The toy robot's face is a separate piece, so that other characters can have their own. It sits on the flat front of the head: a rounded triangle, point down, 43.4 mm wide, from 49.9 to 86.3 mm above the floor. Sideways sizes are from the robot's centre plane.

The head is ABS with a 1 mm wall there. It has a triangular window, 28 mm wide, from 58 to 81.6 mm high, which the face has to close. Three round holes of 2.3 mm are at ±16.5 sideways and 77.5 up, and at 0 and 53.6. Behind the wall there are a few millimetres of free room at each hole, reachable before the head is closed.

Eyes and mouth are printed on it. The robot spins on its point, so each gram up here counts. It gets dropped on its face, and a child of six will pick at the edge. 200,000 a year.

It has to be light, printable and impossible to pick off. The plate follows the head's flat to its edge and is 1.1 mm thick over the printed field. A rim about 2 mm wide at its foot stands 0.6 mm above the field. It stiffens the plate and takes the scuffs when the robot lands on its face, so that the print doesn't.

The outer edge slopes inward toward the front, which gives draft and leaves little for a fingernail.

Three 2.2 mm pegs go through the head's holes and are heat-staked behind the wall to heads of 3.4 mm, 0.65 mm high. That needs no screws or clips, adds almost no weight, and can't be undone from outside. Cement round the edge could squeeze out onto the visible face.

It is injection moulded in ABS, which stakes well and takes print. The tool parts at the flat back, and the straight pegs draw with it.

The part in CadQuery (millimetres):

```python
"""Face plate. Its pegs are heat-staked behind the head's wall. y = 0 is the robot's spin axis: the plate's back is at y = -26.2, and it faces -Y"""

import math
import cadquery as cq

AFT = (0, 1, 0)
SEAM = [(0, 44.4), (9, 46.4), (18.3, 53), (26, 63.5), (29.2, 76.6), (24.6, 87.3), (13, 93.6), (0, 95.2)]
FACE = [(0, 49.9), (6.2, 51.6), (12.8, 56.9), (18.6, 65.2), (21.7, 76), (18.2, 82.9), (9.6, 85.7), (0, 86.3)]
FACE_Y = 26.2
HEAD_WALL = 1  # thin, because each gram up here asks 3% more speed of the flywheel
FACE_T, FACE_RIM, FACE_RIM_H = 1.1, 2.4, 0.6
FACE_PEGS, FACE_PEG_D, STAKE_D, STAKE_H = [(16.5, 77.5), (-16.5, 77.5), (0, 53.6)], 2.2, 3.4, 0.65


def contour(half, y, inset=0.0):
    """The head's rounded triangle through a half outline, at depth y."""
    whole, seam = ([*h, *[(-x, z) for x, z in h[-2::-1]]] for h in (half, SEAM))
    steps = [sum(map(math.dist, seam[:k], seam[1 : k + 1])) for k in range(len(seam))]
    points = [cq.Vector(x, y, z) for x, z in whole[:-1]]
    ways = [(p - a).normalized() + (b - p).normalized() for a, p, b in zip(points[-1:] + points, points, points[1:] + points)]
    points = [p + way.normalized().cross(cq.Vector(AFT)) * inset for p, way in zip(points, ways)]
    return cq.Wire.assembleEdges([cq.Edge.makeSpline(points, periodic=True, parameters=steps)])


def loft(sections):
    """A smooth solid through the face's outline, at each (inset, y)."""
    return cq.Workplane(obj=cq.Solid.makeLoft([contour(FACE, y, inset) for inset, y in sections]))


# The face plate; eyes and mouth are printed on it.
front = -FACE_Y - FACE_T
plate = loft([(0, -FACE_Y), (0.2, front), (FACE_RIM / 2 - 0.3, front - FACE_RIM_H)])
recess = loft([(FACE_RIM / 2, front - FACE_RIM_H - 0.1), (FACE_RIM - 0.45, front - 0.4), (FACE_RIM, front)])

# The pegs pass through the head's wall, and their staked heads sit behind it.
pegs = (
    cq.Workplane("XZ", origin=(0, -FACE_Y, 0))
    .pushPoints(FACE_PEGS)
    .circle(FACE_PEG_D / 2)
    .extrude(-HEAD_WALL)
)
stakes = (
    cq.Workplane("XZ", origin=(0, HEAD_WALL - FACE_Y, 0))
    .pushPoints(FACE_PEGS)
    .circle(STAKE_D / 2)
    .extrude(-STAKE_H)
    .edges(">Y")
    .chamfer(0.2)
)

result = plate.cut(recess).union(pegs).union(stakes)
```
